This lid closes the strain wave reducer of a patient hoist and carries its brake. Sizes run outward from the circular spline's outer face.

- Spline: 110 mm outside, twelve M5 × 30 screws on a 100 circle that pass on into the housing. Centre the lid on it.
- Wave generator: 77 mm across up to −0.3, then a 31.4 hub up to 6.2. Round it turns the flexspline, 81 mm across, whose rim ends at 0.
- Input shaft: 15 mm, in a 15 × 24 × 5 bearing from 7.7 to 12.7. A 0.5 mm shim ring, bore 20, backs the outer ring. Thrust reaches 190 N outward.
- Shaft seal: 15 × 21 × 3. Grease inside, a dry brake outside.
- Brake: 71 mm across, 3.2 N m, three M3 screws on a 65 circle, the first at 90°. Its hub starts at 19.7 and mustn't touch the lid.

We build 60 a year.

Bearing and spline must share an axis, or the wave generator runs out of true. The lid is turned from 6061-T6, with the 110 mm recess and the 24 mm bearing seat cut in one chucking. The recess grips the spline over 4 mm.

The flange is 5 mm thick under the twelve screws. Inside, a 56 mm cavity clears the wave generator's hub, and a 1 mm relief keeps the lid off the flexspline's rim.

The bearing seat ends in a shoulder at 13.2 mm with a 19 mm bore. The shim lies on it, so the shaft's thrust goes into solid metal, and the end float is set by choosing the shim.

The seal's 21 mm seat is turned from the outside, which keeps grease off the brake. The boss is 73 mm across and ends at 18.7, a flat seat for the brake that stays 1 mm clear of its hub. Three M3 threads are 7.5 mm deep.

The model, in CadQuery:

```python
"""Reducer lid. z points outward; the circular spline's outer face lies at z = 112.8. Its shoulder and shim take the wave generator's thrust. A shaft seal keeps the grease off the brake; lid and housing are bedded on the circular spline with liquid gasket."""

import cadquery as cq

CLEAR = {2: 2.4, 3: 3.4, 4: 4.5, 5: 5.5, 6: 6.6, 8: 9, 10: 11}  # clearance holes
PITCH = {3: 0.5, 4: 0.7, 5: 0.8, 6: 1, 8: 1.25, 10: 1.5, 12: 1.75}
DRUM_END = 75
SPLINE_D = 110
SPLINE_W = 14
SPLINE_PCD = 100
CUP_DEPTH = 23.8
WAVE_L = 20.2
SPLINE_Z = DRUM_END + CUP_DEPTH
LID_T = 5
LID_FACE = 131.5
BRAKE_D = 71
BRAKE_PCD = 65
SEAL_D = 21
SEAL_W = 3
LID_SHIM = (23.8, 20, 0.5)


def turned(profile):
    """A solid of revolution about z through the corners (diameter, z)."""
    points = [(d / 2, z) for d, z in profile]
    return cq.Workplane("XZ").polyline(points).close().revolve(360, (0, 0, 0), (0, 1, 0))


def chamfered(body, size, rims):
    """The body with its circular edges at (diameter, z) chamfered."""
    def chosen(edge):
        return any(abs(2 * edge.radius() - d) < 1e-3 and abs(edge.Center().z - z) < 1e-3 for d, z in rims)

    return body.edges("%CIRCLE").filter(chosen).chamfer(size)


RIM_D = SPLINE_D + 6
SPLINE_END, WAVE_END = SPLINE_Z + SPLINE_W, SPLINE_Z + WAVE_L
LID_BEARING = WAVE_END + 1.5
LID_SHOULDER, SEAL_Z = LID_BEARING + 5 + LID_SHIM[2], LID_FACE - SEAL_W - 0.3
LID_PROFILE = [(SPLINE_D, SPLINE_END - 4), (RIM_D, SPLINE_END - 4), (RIM_D, SPLINE_END + LID_T), (BRAKE_D + 2, SPLINE_END + LID_T), (BRAKE_D + 2, LID_FACE),
               (SEAL_D, LID_FACE), (SEAL_D, SEAL_Z), (19, SEAL_Z), (19, LID_SHOULDER), (24, LID_SHOULDER), (24, LID_BEARING), (56, LID_BEARING), (56, SPLINE_END + 1), (84, SPLINE_END + 1),
               (84, SPLINE_END), (SPLINE_D, SPLINE_END)]

lid = turned(LID_PROFILE)
lid = chamfered(lid, 0.5, [(SPLINE_D, SPLINE_END - 4), (RIM_D, SPLINE_END - 4), (RIM_D, SPLINE_END + LID_T), (BRAKE_D + 2, LID_FACE)])
lid = chamfered(lid, 0.3, [(SEAL_D, LID_FACE), (24, LID_BEARING)])

# screws into the circular spline
screw_holes = (
    cq.Workplane("XY", origin=(0, 0, SPLINE_END + LID_T))
    .polarArray(SPLINE_PCD / 2, 0, 360, 12)
    .circle(CLEAR[5] / 2)
    .extrude(-(LID_T + 2))
)

# tapped holes for the brake, 7.5 of thread in 10 of depth
core = 3 - PITCH[3]
tapped_hole = turned([(0, 0), (3, 0), (3, -7.5), (core, -7.5), (core, -10), (0, -10 - 0.3 * core)]).val()
brake_holes = (
    cq.Workplane("XY", origin=(0, 0, LID_FACE))
    .polarArray(BRAKE_PCD / 2, 90, 360, 3)
    .eachpoint(lambda place: tapped_hole.moved(place), True)
)

result = lid.cut(screw_holes).cut(brake_holes)
```
